Where a steel sealing strip leaves a moving carriage, this part presses it back down onto the module's top. From the carriage's middle (x outward) and the module's underside, the strip is 47 mm wide and 0.1 thick and comes down a 21° slope into a bend of 30 mm radius that ends flat at z 60 near x 64.5; the carriage's plastic cover has two blind sockets at x 58.5, 4 mm deep upward from z 64, of 2.9 mm bore at y −16 and 3.5 mm at y 16. Other parts leave x 51 to 65 free above z 62.6, but lower down only x 51 to 61.25, since the clamps at the strip's ends come that near when the carriage runs hard into its bumpers; the strip slides past at up to 250 mm/s with only its own spring force, and each year takes 3,000.

Only the inner half of this part needs to touch the strip. Its heel, from x 56 to about 58, follows the bend 0.03 mm above the strip; beyond it the sole stays at z 60.8, clear of the strip.

Acetal slides dry on steel, and moulding suits the curved face. The mould parts at the top face, so the sliding face has no line that could scratch the strip. The body is 5 mm long and 48 wide, and so holds down both edges of the strip.

Pegs of 3 and 3.6 mm are each 0.1 mm over their sockets. A 1 mm slit lets their halves spring inward, which keeps the load on the cover's thin sockets low. The unlike diameters let the part go in only one way, with its heel toward the slope.

The part in CadQuery (millimetres):

```python
"""Deflector. Its heel bends the strip down again, and its sole stays clear of it. Its pegs are pressed into the cover's sockets."""

import math
import cadquery as cq

TOP_Z = 60
STRIP_T = 0.1
WAVE_FOOT, WAVE_ANGLE, WAVE_R = 59, 21, 30  # the strip's wave inside the carriage
SHOE_X, SHOE_W, SHOE_Z, SOLE_Z = (56, 61), 48, 64, 60.8
PEG_X = sum(SHOE_X) / 2
PEG_Y = 16
PEG_L = 3.8
PEG_SLIT = 1
PEGS = [(-PEG_Y, 3), (PEG_Y, 3.6)]  # place and diameter: unlike, so that a deflector goes in one way only
SLIDE_PLAY = 0.03
DRAFT = 1

# The heel is round about the centre of the bend at the wave's foot
HEEL_X = WAVE_FOOT + (WAVE_R + STRIP_T) * math.tan(math.radians(WAVE_ANGLE / 2))
HEEL_Z = TOP_Z + STRIP_T + WAVE_R
heel = (
    cq.Workplane("XZ")
    .center(HEEL_X, HEEL_Z)
    .circle(WAVE_R - SLIDE_PLAY)
    .extrude(SHOE_W, both=True)
)

shoe = (
    cq.Workplane(cq.Plane((PEG_X, 0, SHOE_Z), (1, 0, 0), (0, 0, -1)))
    .placeSketch(cq.Sketch().rect(SHOE_X[1] - SHOE_X[0], SHOE_W).vertices().fillet(1))
    .extrude(SHOE_Z - SOLE_Z, taper=DRAFT)
    .intersect(heel)
)

for y, d in PEGS:
    shoe = shoe.union(
        cq.Workplane("XY", origin=(PEG_X, y, SHOE_Z)).circle(d / 2).extrude(PEG_L)
    )
shoe = shoe.faces(">Z").edges().chamfer(0.3)

slit = cq.Workplane("XY", origin=(PEG_X, 0, SHOE_Z)).box(
    PEG_SLIT, SHOE_W, PEG_L, centered=(True, True, False)
)
result = shoe.cut(slit)
```
